On a folding drone arm, a lock sleeve is unscrewed by hand and slid back along the tube. Something must stop it there, and the same part should guide the spray hose.

The tube is 28 mm across and smooth. The sleeve's tail has a bore of 28.4 mm at its end and an outside of about 35 mm. Further forward the sleeve grows to 42 mm across, and the hose lies beside it along its whole length. The hose is 8 mm, polyurethane, and must be able to slide lengthwise when the arm folds.

Only hand force acts: the sleeve is pushed against the part, and the hose tugs lightly. Spray, sun and daily washing are normal. We make 20,000 a year. The part goes on over the tube's free end, and may sit at any angle round it.

The forces are small and the number is high, so this is one small moulding in PA6-GF30, bonded to the tube.

The ring is 8 mm long and 32.4 mm across. The sleeve's tail ends in a 28.4 mm bore, so it meets a shoulder about 1.9 mm high all round. The bore is 28.1 mm, which leaves room for glue.

A 3 mm web carries the hose eye. Its centre is 27 mm from the tube's axis, so the near side of the hose runs at 23 mm and passes the sleeve's 21 mm radius with 2 mm to spare. The eye is 8.2 mm, so the hose slides.

The mould parts at mid-length. Both holes and the outside have 1° of draft from there, and both holes widen toward their ends. That is only 0.07 mm a side, so draft alone would leave the eye a sharp rim at each end, and a hose that leaves at a slant would rub on it as it slides. Both rims of the eye are therefore rounded to a 1 mm radius; the wall there is just under 2 mm, so a flat of nearly 1 mm stays round them.

The model, in CadQuery:

```python
"""Arm ring. Stops the unscrewed sleeve, and carries the hose in its eye."""

import math
import cadquery as cq


def tan(degrees):
    return math.tan(math.radians(degrees))


DRAFT = 1  # mouldings
GLUE = 0.05  # least bond line
OUTER_D = 28
RING_LEN = 8
RING_EYE = 27
HOSE_D = 8
EYE_ROUND = 1  # on the eye's rims, where the hose slides


def plan(z, inset):
    """The outline of ring, web and eye at height z, drawn in by inset."""
    ring_r = OUTER_D / 2 + 2.2 - inset
    eye_r = HOSE_D / 2 + 2.2 - inset
    y = 3 / 2 - inset
    ring_x = math.sqrt(ring_r**2 - y**2)
    eye_x = RING_EYE - math.sqrt(eye_r**2 - y**2)
    return (
        cq.Workplane("XY", origin=(0, 0, z))
        .moveTo(ring_x, y)
        .threePointArc((-ring_r, 0), (ring_x, -y))
        .lineTo(eye_x, -y)
        .threePointArc((RING_EYE + eye_r, 0), (eye_x, y))
        .close()
    )


half = RING_LEN / 2
upper = plan(0, 0).extrude(half, taper=DRAFT)
lower = cq.Solid.makeLoft([plan(-half, half * tan(DRAFT)).val(), plan(0, 0).val()], True)
ring = upper.union(cq.Workplane(obj=lower))

for x, r in ((0, OUTER_D / 2 + GLUE), (RING_EYE, HOSE_D / 2 + 0.1)):
    for side in (1, -1):
        ring = ring.cut(
            cq.Workplane(
                obj=cq.Solid.makeCone(
                    r, r + half * tan(DRAFT), half, cq.Vector(x, 0, 0), cq.Vector(0, 0, side)
                )
            )
        )

rim = HOSE_D / 2 + 0.1 + RING_LEN / 2 * tan(DRAFT)  # the eye's radius at its ends
ring = (
    ring.edges("%CIRCLE")
    .filter(lambda edge: abs(edge.radius() - rim) < 0.01)
    .fillet(EYE_ROUND)
)

result = ring
```
